- Front half of the cover round a humanoid robot's torso. It closes off the electronics and carries no arm load.
- Heights from the top of the waist flange, which lies under the shell's lower rim with a gap of 0.6 in front and 1.6 at the parting; depths forward from the shoulder axis, widths from the middle; mm.
- Rear half: meets it in the plane of the shoulder axis.
- Shoulder collars: 160 across, axis at height 287.
- Neck cover: upright, 116 across, centred 8 behind the shoulder axis.
- Chest panel: a separate cover, 202 wide at most, from height 12 to 271, flush with the shell.
- Support plate inside, 2 thick, its front face 60 forward: 4.5 holes at (±113, 189) and (±40, 313), reached from behind.
- Hanging arms leave 299 between them.
- Rented out: knocks, wiping with cleaner, frequent removal. Must not feed a fire.
- 200 a year.

A curved cover with fixing points inside, and openings that must match their neighbours, is best moulded. A thermoformed shell would need bosses glued in and every opening trimmed. PC-ABS V0 stands knocks and doesn't feed a fire; it is painted.

The wall is 3 mm thick. The shell is 292 mm wide at most, which leaves 3.5 mm to each hanging arm. It parts from the rear half in the shoulder axis's plane and is drafted from there, so it leaves the mould straight forward.

Collars and neck get openings 1 mm larger than themselves. Where the collar openings run to the parting, their sides lean 3.5 degrees, so that the mould's halves shut without rubbing. The panel's window is drafted too, with a small relief in its top edge.

Four cored bosses, 10 mm across, run back to the support plate. Tapping screws would need only 8.4 mm, but a thread cut in plastic wears each time and lasts for only about ten removals, too few for a rented robot. So the bosses have bores of 5.6 mm for M4 brass inserts, set in hot, flush with the bosses' ends; 2.2 mm of plastic stands round each bore. Screws of M4 x 10 mm fit the plate's holes, pass its 2 mm and reach 8 mm into the bosses, and no screw shows from the front.

The model, in build123d:

```python
"""Front shell, drawn in its place on the robot: z = 0 is the floor, and the brief's heights start at z = 887. y = 0 is the shoulder axis, and -y is forward."""

import math
from bisect import bisect
from functools import cache
from itertools import accumulate
from build123d import *

CUT = Mode.SUBTRACT
DRAFT = math.tan(math.radians(0.8))  # on moulded faces
SHUT = math.radians(3.5)  # on the sides of an opening where a mould's halves shut on each other


def grid(us, vs):
    return [(u, v) for u in us for v in vs]


def both(v):
    return (-v, v)


WAIST_Z = 854
WAIST_H = 33
FLOOR_Z = WAIST_Z + WAIST_H
SIDE_FRONT = -58
TRAY_T = 2
FRONT_SCREWS = [*grid(both(113), [1076]), *grid(both(40), [1200])]
TORSO = [(887, 87, -72, 72, 2.4), (915, 104, -86, 82, 2.6), (982, 126, -102, 94, 2.9), (1055, 142, -111, 100, 2.9), (1095, 146, -113, 102, 2.8),
         (1170, 139, -110, 102, 2.6), (1222, 132, -92, 94, 2.6), (1246, 127, -70, 80, 2.6), (1260, 112, -54, 66, 2.5), (1269, 84, -42, 56, 2.3), (1274, 50, -32, 48, 2.1)]
SHELL = 3
BOSS_D = 10
INSERT_BORE = 5.6  # for M4 brass inserts, set in hot
PANEL = [(-64, 899, 10), (64, 899, 10), (101, 968, 40), (101, 1158, 30), (-101, 1158, 30), (-101, 968, 40)]
COLLAR_D = 160
NECK_Y = 8
NECK_COVER_D = 116
GATE_RELIEF = (0.6, 3)
SHOULDER_Z = 1174


def corners(points):
    """Edges round (u, v) points; a third value rounds that corner, or chamfers it if negative."""
    ends = []
    for k, (u, v, *size) in enumerate(points):
        here = Vector(u, v)
        a, b = ((Vector(*points[j % len(points)][:2]) - here).normalized() for j in (k - 1, k + 1))
        size, half = size[0] if size else 0, math.radians(a.get_angle(b)) / 2
        back = size / math.tan(half) if size > 0 else -size
        crown = here + (a + b).normalized() * (size / math.sin(half) - size) if size > 0 else None
        ends.append((here + a * back, crown, here + b * back))
    edges = []
    for (start, crown, end), after in zip(ends, ends[1:] + ends[:1]):
        if crown is not None:
            edges.append(Edge.make_three_point_arc(start, crown, end))
        elif (end - start).length > 1e-6:
            edges.append(Edge.make_line(start, end))
        if (after[0] - end).length > 1e-6:
            edges.append(Edge.make_line(end, after[0]))
    return edges


def outline(points):
    return Face(Wire(corners(points)))


def disc(d, at=(0, 0)):
    return Pos(*at) * Face(Wire.make_circle(d / 2))


def rect(w, h, r=0, at=(0, 0)):
    return outline([(at[0] + u * w / 2, at[1] + v * h / 2, r) for u, v in ((-1, -1), (1, -1), (1, 1), (-1, 1))])


ACROSS = {"x": Plane.YZ, "y": Plane.XZ, "z": Plane.XY}  # sketches are in (y, z), (x, z) and (x, y)
WAY = {"+x": Vector(1, 0, 0), "-x": Vector(-1, 0, 0), "+y": Vector(0, 1, 0), "-y": Vector(0, -1, 0), "+z": Vector(0, 0, 1), "-z": Vector(0, 0, -1)}


def prism(sketch, axis, a, b):
    return Solid.extrude(Pos(WAY["+" + axis] * a) * (ACROSS[axis].location * sketch), WAY["+" + axis] * (b - a))


def drafted(sketch, axis, a, b, slope=DRAFT):
    """A ruled solid along an axis. sketch(g) is the outline grown by g, which rises from nothing at a by the slope."""
    wire = lambda level: (Pos(WAY["+" + axis] * level) * (ACROSS[axis].location * sketch(slope * abs(level - a)))).outer_wire()
    return Solid.make_loft([wire(a), wire(b)], ruled=True)


def slot(w, h, r, at=(0, 0)):
    return lambda g: rect(w + 2 * g, h + 2 * g, r + g, at)


def grown(points, by=0):
    """A convex outline with rounded corners."""
    return lambda g: Face(outline(points).outer_wire().offset_2d(by + g)) if by + g else outline(points)


def section_of(profile):
    return Plane.XZ.location * outline([(d / 2, *rest) for d, *rest in profile])


def spun(profile):
    return Solid.revolve(section_of(profile), 360, Axis.Z)


def cone(d, length, bore=0):
    """A moulded boss or well, from its narrow end."""
    return spun([(bore, 0), (d, 0), (d + 2 * DRAFT * length, length), (max(0, bore - 1.4 * DRAFT * length), length)])


def spots(way, level, points=((0, 0),), x=None):
    """Places on the face that looks that way."""
    origins = [ACROSS[way[1]].from_local_coords(p) + WAY["+" + way[1]] * level for p in points]
    return [Plane(o, WAY[x] if x else ACROSS[way[1]].x_dir, WAY[way]).location for o in origins]


def section(x, y0, y1, z0, z1, n, mid, slope, side):
    """The outline across X at x: y0 to y1 wide at height mid, z0 to z1 high. n: 2 an ellipse, 6 nearly square. Both halves lean in from mid by the draft."""
    y, half, edges = (y0 + y1) / 2, (y1 - y0) / 2, []
    for high in (z1 - mid, z0 - mid):
        lean = min(slope * abs(high), 0.6 * half)
        turns = [k * math.pi / 400 for k in range(401)]
        rise = [abs(math.sin(t)) ** (2 / n) if 0 < k < 400 else 0 for k, t in enumerate(turns)]
        fine = [Vector(x, y + (half - lean * r) * math.copysign(abs(math.cos(t)) ** (2 / n), math.cos(t)), mid + high * r) for t, r in zip(turns, rise)]
        run = [0, *accumulate((b - a).length for a, b in zip(fine, fine[1:]))]
        stops = [(bisect(run, s := run[-1] * k / 12) - 1, s) for k in range(1, 12)]
        points = [fine[0], *(fine[i] + (fine[i + 1] - fine[i]) * ((s - run[i]) / (run[i + 1] - run[i])) for i, s in stops), fine[-1]]
        ways = [Vector(0, -lean, way * high).normalized() * (run[-1] / 12) for way in (1, -1)]
        edges.append(Edge.make_spline(points, ways, parameters=list(range(13)), scale=False))
    return Wire([edges[side < 0], Edge.make_line((x, y0, mid), (x, y1, mid))] if side else edges)


def domed(row, depth):
    """Rows that close an end over depth."""
    x, y0, y1, z0, z1, n, mid = row
    y = (y0 + y1) / 2
    return [(x + depth * (1 - math.sqrt(1 - f * f)), y + (y0 - y) * f, y + (y1 - y) * f, mid + (z0 - mid) * f, mid + (z1 - mid) * f, n, mid) for f in (0.08, 0.2, 0.35, 0.5, 0.65, 0.8)]


def even(rows):
    """Rows at even steps, on curves that pass through the given ones and never overshoot them."""
    steps = [math.hypot(b[0] - a[0], max(abs(v - u) for u, v in zip(a[1:5], b[1:5]))) for a, b in zip(rows, rows[1:])]
    rates = [[(v - u) / h for u, v in zip(a, b)] for a, b, h in zip(rows, rows[1:], steps)]
    slopes = [rates[0], *([2 * p * q / (p + q) if p * q > 0 else 0 for p, q in zip(a, b)] for a, b in zip(rates, rates[1:])), rates[-1]]
    out, count = [], min(max(round(sum(steps) / 14), 8), 36)
    for i in range(count):
        s, k = i * sum(steps) / (count - 1), 0
        while k < len(steps) - 1 and s > steps[k]:
            s, k = s - steps[k], k + 1
        t, h = s / steps[k], steps[k]
        out.append([(1 + 2 * t) * (1 - t) ** 2 * a + t * (1 - t) ** 2 * h * p + t * t * (3 - 2 * t) * b + t * t * (t - 1) * h * q for a, b, p, q in zip(rows[k], rows[k + 1], slopes[k], slopes[k + 1])])
    return out


def body(rows, at, wall=0.0, dome=0, side=0, draft=0.0):
    """A smooth solid along the X of a plane, through rows (x, y0, y1, z0, z1, n, mid). With wall: the room inside, which runs 1 past open ends. side: one half only."""
    if wall:
        slope = lambda k, i: (rows[min(k + 1, len(rows) - 1)][i] - rows[max(k - 1, 0)][i]) / (rows[min(k + 1, len(rows) - 1)][0] - rows[max(k - 1, 0)][0])
        rows = [(r[0], *(r[i] + wall * math.hypot(1, slope(k, i)) * (1 if i % 2 else -1) for i in range(1, 5)), r[5], r[6] - side) for k, r in enumerate(rows)]
        rows = [(rows[0][0] - 1, *rows[0][1:]), *rows[1:-1], (rows[-1][0] + (-wall if dome else 1), *rows[-1][1:])]
    if dome:
        rows = rows[:-1] + domed(rows[-1], wall - dome * 1.5)[::-1]
    return Solid.make_loft([at * section(*r, math.tan(math.radians(draft)), side) for r in even(rows)])


def upright(rows, side, wall=0.0, dome=0):
    """The front or rear half of a body that stands up z, parted on y = 0."""
    return body([(z, -half, half, front, back, n, 0) for z, half, front, back, n in rows], Plane((0, 0, 0), (0, 0, 1), (0, 1, 0)), wall, dome, side, 1.0)


@cache
def torso(side, wall=0):
    return upright(TORSO, side, wall)


def under_rim(z, side):
    """All below a shell's lower rim, which is drafted from the parting."""
    return prism(outline([(-side, z + 1.6), (side * 140, z + 1.6 - 141 * DRAFT), (side * 140, z - 60), (-side, z - 60)]), "x", -200, 200)


def arch(d, legs):
    """Half of a round opening, which runs on through the parting on leaning tangents."""
    x, y, foot = d / 2 * math.cos(SHUT), d / 2 * math.sin(SHUT), d / 2 / math.cos(SHUT) + legs * math.tan(SHUT)
    sides = Wire.make_polygon([(-x, y), (-foot, -legs), (foot, -legs), (x, y)], close=False)
    return Face(Wire([Edge.make_three_point_arc((x, y), (0, d / 2), (-x, y)), *sides.edges()]))


def torso_openings(side):
    """For both collars, the neck and the waist."""
    neck = Pos(0, NECK_Y) * (disc(NECK_COVER_D + 1) if side < 0 else arch(NECK_COVER_D + 1, 2 * NECK_Y))
    collar = Pos(0, SHOULDER_Z) * Rot(0, 0, -90 * side) * arch(COLLAR_D + 1, NECK_Y)
    return [*(prism(collar, "x", s * 90, s * 170) for s in both(1)), prism(neck, "z", 1245, 1300), under_rim(FLOOR_Z, side)]


def bosses(points, d, bore, y, skin):
    """Cored posts from the plane y forward into a shell's wall."""
    add([at * cone(d, 60, bore) & skin for at in spots("-y", y, points)])


def panel_window(by=0):
    return drafted(grown(PANEL, by - 0.6), "y", -45, -135)


def panel_gate_relief():
    """Room in the window's top edge for the stub of the chest panel's gate."""
    deep, wide = GATE_RELIEF
    return drafted(slot(2 * wide, 2 * deep, deep / 2, (0, max(z for _, z, _ in PANEL))), "y", -100, -120)


with BuildPart() as p:
    add(torso(-1).cut(torso(-1, SHELL)))
    bosses(FRONT_SCREWS, BOSS_D, INSERT_BORE, SIDE_FRONT - TRAY_T, torso(-1, SHELL / 2))
    add([*torso_openings(-1), panel_window(), panel_gate_relief()], mode=CUT)

result = p.part
```
